Two joints of a robot need a small pointer each to show their zero, and one design should serve both. It is held by two M3 screws 16 mm apart, side by side across the pointing direction. Measure from the line through the screws.

- First place: the mark to point at begins 37 mm ahead, and its face is 10 mm above the seat. It stands on a wall that begins 36 mm ahead and rises 7 mm above the seat, and the pointer turns past that wall. On the way it bridges a round housing 1 mm below the seat. A flange rises 8 mm behind the screws.
- Second place: the mark is a 2 mm dot, 17 mm below the seat, on a turning face 34 mm ahead, and the pointer must stop short of that face. On the way it bridges a round housing 4 mm below the seat, which ends 25 mm ahead with its screw heads.

A fitter reads it by eye to a fraction of a millimetre. Expect oil, dust and the odd knock. That makes 600 pieces a year.

The nearer mark sets the length. The tip ends 32 mm ahead of the screws, 2 mm short of the turning face and 5 mm short of the other mark. Behind the screws the plate runs on for 6 mm, clear of the flange at 8 mm. That makes it 38 mm long, and 24 mm wide round screws 16 mm apart.

Both seats let the plate pass straight over the round housings, by 1 and 4 mm, and it ends 4 mm short of the wall in the first place. Its tip is bent square into a lip, 14 mm high over the plate's thickness, which is about the shortest that a common 20 mm die bends in this sheet. S235 sheet of 3 mm stands a knock on the free end, and is laser-cut and bent without special tooling. The zero is an engraved line on the lip's outer face, running in from its edge, 7 mm long, 0.3 mm wide and 0.3 mm deep, fine enough to read to a fraction of a millimetre. The edges are tumbled, and the plate is blackened instead of painted, since paint would fill the line.

The lip is there because neither mark is level with a flat plate. The first is 7 mm above its top, so an eye 5 degrees off square would be out by 0.6 mm. The second is 20 mm below it, where a slant of 2 degrees would make 0.7 mm.

- In the first place the plate is turned over, and the lip stands up to 14 mm above the seat, so that its line crosses the height of the mark's face. The fitter looks from ahead and above, and moves until the lip's line and the mark's run parallel. Along that sight they are at most 6 mm apart, where 1 degree costs 0.1 mm.
- In the second place the lip hangs down to 11 mm below the seat, 4 mm ahead of the housing's screw heads and 2 mm clear of the turning flange's rim, which lies 13 mm below the seat. Its line ends 6 mm above the middle of the dot and 2 mm behind it. Seen from ahead, a slant of 5 degrees costs 2 x tan 5 = 0.2 mm.

The 3.4 mm holes let the plate turn on its screws, by up to 0.4 / 16 x 32 = 0.8 mm at the tip. So the screws are tightened with the joint at its zero and the line on the mark, and the plate is set again after a hard knock.

The model, in FreeCAD:

```python
"""Zero vane."""

import math

import FreeCAD as App
import Part
from FreeCAD import Vector

CLEAR = {2: 2.4, 3: 3.4, 4: 4.5, 5: 5.5, 6: 6.6, 8: 9, 10: 11, 16: 18}

VANE_PLATE = (38, 24, 3)
VANE_TIP = 32
VANE_LIP = 14  # height of the bent tip, over the plate's thickness; the plate is turned over where the mark is above its seat
VANE_SPOTS = [(0, -8), (0, 8)]
TICK = (7, 0.3, 0.3)  # engraved zero line, on the flat of the lip: length, width, depth
tip = VANE_TIP
spots = VANE_SPOTS

length, width, thickness = VANE_PLATE
back = tip - length
lip_end = thickness - VANE_LIP


def point(x, z):
    """A point of the side profile."""
    return Vector(x, -width / 2, z)


def bend(start, end, radius):
    """A quarter arc around the centre of the bend."""
    d = radius * math.sqrt(0.5)
    middle = point(tip - 2 * thickness + d, -thickness + d)
    return Part.Arc(start, middle, end).toShape()


# the bend, outside and inside
outer = [point(tip - 2 * thickness, thickness), point(tip, -thickness)]
inner = [point(tip - thickness, -thickness), point(tip - 2 * thickness, 0)]
profile = Part.Wire([
    *Part.makePolygon([inner[1], point(back, 0), point(back, thickness), outer[0]]).Edges,
    bend(outer[0], outer[1], 2 * thickness),
    *Part.makePolygon([outer[1], point(tip, lip_end), point(tip - thickness, lip_end), inner[0]]).Edges,
    bend(inner[0], inner[1], thickness),
])
mark = Part.Face(profile).extrude(Vector(0, width, 0))

# then the corners of both ends
corners = [
    e for e in mark.Edges
    if abs(e.Length - thickness) < 1e-4
    and (abs(e.CenterOfMass.x - back) < 1e-4 or abs(e.CenterOfMass.z - lip_end) < 1e-4)
]
mark = mark.makeFillet(2, corners)

for x, y in spots:
    mark = mark.cut(Part.makeCylinder(CLEAR[3] / 2, thickness + 2, Vector(x, y, -1)))

tick_length, tick_width, tick_depth = TICK
mark = mark.cut(Part.makeBox(
    tick_depth + 1, tick_width, tick_length + 1,
    Vector(tip - tick_depth, -tick_width / 2, lip_end - 1),
))

result = mark
Part.show(result)
```
